Two of these carry a transformer's terminal plate above its core, one at each upper core bolt. That makes 12,000 a year.

Datum: the bolt's centre on the core's rear face. The core's top edge is 8 mm above it, and the core is 30 mm deep. The M4 bolt runs in a sleeve of 5.2 mm at one side and a spring pin of 5.5 mm at the other; both reach into the bracket. Keep within 8 mm to each side of the bolt, because the coil and the core's edge are there.

The plate lies level, its underside at most 15 mm above the bolt. An M3 screw 10 mm forward of the core's rear face holds it, and the screw's tip reaches 3.2 mm below that underside. It mustn't touch the core.

A fitter leaning on a terminal puts 106 N down on one bracket, acting 15.4 mm forward of the rear face. The plate is earthed through this part: at the spring pin's side, an earth strap is bolted bare against the bracket's rear face.

An upright on the core's rear face and a flange reaching forward over the core do the job in one bend. It is stamped from 2.28 mm DC01 steel, tapped and zinc plated, so it also conducts to the plate.

The load sets the thickness. 106 N at 16.5 mm from the middle of the upright, on a section 14 x 2.28 mm, gives 144 MPa. The softest steel of this grade yields at 140 MPa, so a slight set is possible and has to be tested for.

The flange's upper face is 11.7 mm above the bolt and its underside 1.4 mm above the core. The screw comes 0.9 mm through, which leaves 0.5 mm. Tapped directly, the flange has 4.6 pitches of M3 thread, so no nut has to be held in that gap.

The bolt hole is 5.5 mm, for sleeve or pin. Both ends are rounded to the 14 mm width, and the inner bend radius is 1.75 mm.

The model, in FreeCAD:

```python
"""Top bracket."""

import math

import FreeCAD as App
import Part
from FreeCAD import Vector

M3 = 3
CORE_W = 96
LEG = CORE_W / 6  # also the width of yokes and windows
LAMINATION = 0.5
PACKET, LAYERS = 5 * LAMINATION, 12
STACK = PACKET * LAYERS
CORE_HOLE = 5.5
BRACKET_W, BRACKET_T, BRACKET_R = 14, 2.28, 1.75
TIP_ROOM = 1.4  # between flange and core, for the plate screw
BRACKET_RISE = LEG / 2 + TIP_ROOM + BRACKET_T  # the flange's upper face, from the upper bolt
PLATE_Y = 5
BRACKET_REACH = STACK / 2 - PLATE_Y
reach = BRACKET_REACH
thread = M3
drop = 0

half, top, t = BRACKET_W / 2, BRACKET_RISE, BRACKET_T
tip, low = reach + half, drop + half
over = 1  # excess length, trimmed off by the round ends

# the bent section, the bend's inner and outer arcs about one centre
r_in, r_out = BRACKET_R, BRACKET_R + t
bend_y, bend_z = -r_in, top - t - r_in
c45 = math.sqrt(0.5)
p1 = Vector(-half, -tip - over, top - t)
p2 = Vector(-half, bend_y, top - t)
p3 = Vector(-half, 0, bend_z)
p4 = Vector(-half, 0, -low - over)
p5 = Vector(-half, t, -low - over)
p6 = Vector(-half, t, bend_z)
p7 = Vector(-half, bend_y, top)
p8 = Vector(-half, -tip - over, top)
inner_mid = Vector(-half, bend_y + r_in * c45, bend_z + r_in * c45)
outer_mid = Vector(-half, bend_y + r_out * c45, bend_z + r_out * c45)
section = Part.Wire([
    Part.LineSegment(p1, p2).toShape(),
    Part.Arc(p2, inner_mid, p3).toShape(),
    Part.LineSegment(p3, p4).toShape(),
    Part.LineSegment(p4, p5).toShape(),
    Part.LineSegment(p5, p6).toShape(),
    Part.Arc(p6, outer_mid, p7).toShape(),
    Part.LineSegment(p7, p8).toShape(),
    Part.LineSegment(p8, p1).toShape(),
])
part = Part.Face(section).extrude(Vector(2 * half, 0, 0))

# the flange's round end and tapped hole
z0 = -low - 2 * over
height = top + over - z0
a, b = Vector(-half, -reach, z0), Vector(half, -reach, z0)
c, d = Vector(half, t + over, z0), Vector(-half, t + over, z0)
outline = Part.Wire([
    Part.Arc(a, Vector(0, -tip, z0), b).toShape(),
    Part.LineSegment(b, c).toShape(),
    Part.LineSegment(c, d).toShape(),
    Part.LineSegment(d, a).toShape(),
])
part = part.common(Part.Face(outline).extrude(Vector(0, 0, height)))
part = part.cut(Part.makeCylinder(thread / 2, height, Vector(0, -reach, z0)))

# the upright's round end and bolt hole; with no drop there is only one
y0 = -tip - 2 * over
depth = t + over - y0
a, b = Vector(-half, y0, -drop), Vector(half, y0, -drop)
c, d = Vector(half, y0, top + over), Vector(-half, y0, top + over)
outline = Part.Wire([
    Part.Arc(a, Vector(0, y0, -low), b).toShape(),
    Part.LineSegment(b, c).toShape(),
    Part.LineSegment(c, d).toShape(),
    Part.LineSegment(d, a).toShape(),
])
part = part.common(Part.Face(outline).extrude(Vector(0, depth, 0)))
for z in {0, -drop}:
    part = part.cut(Part.makeCylinder(CORE_HOLE / 2, depth, Vector(0, y0, z), Vector(0, 1, 0)))

result = part.removeSplitter()
Part.show(result)
```
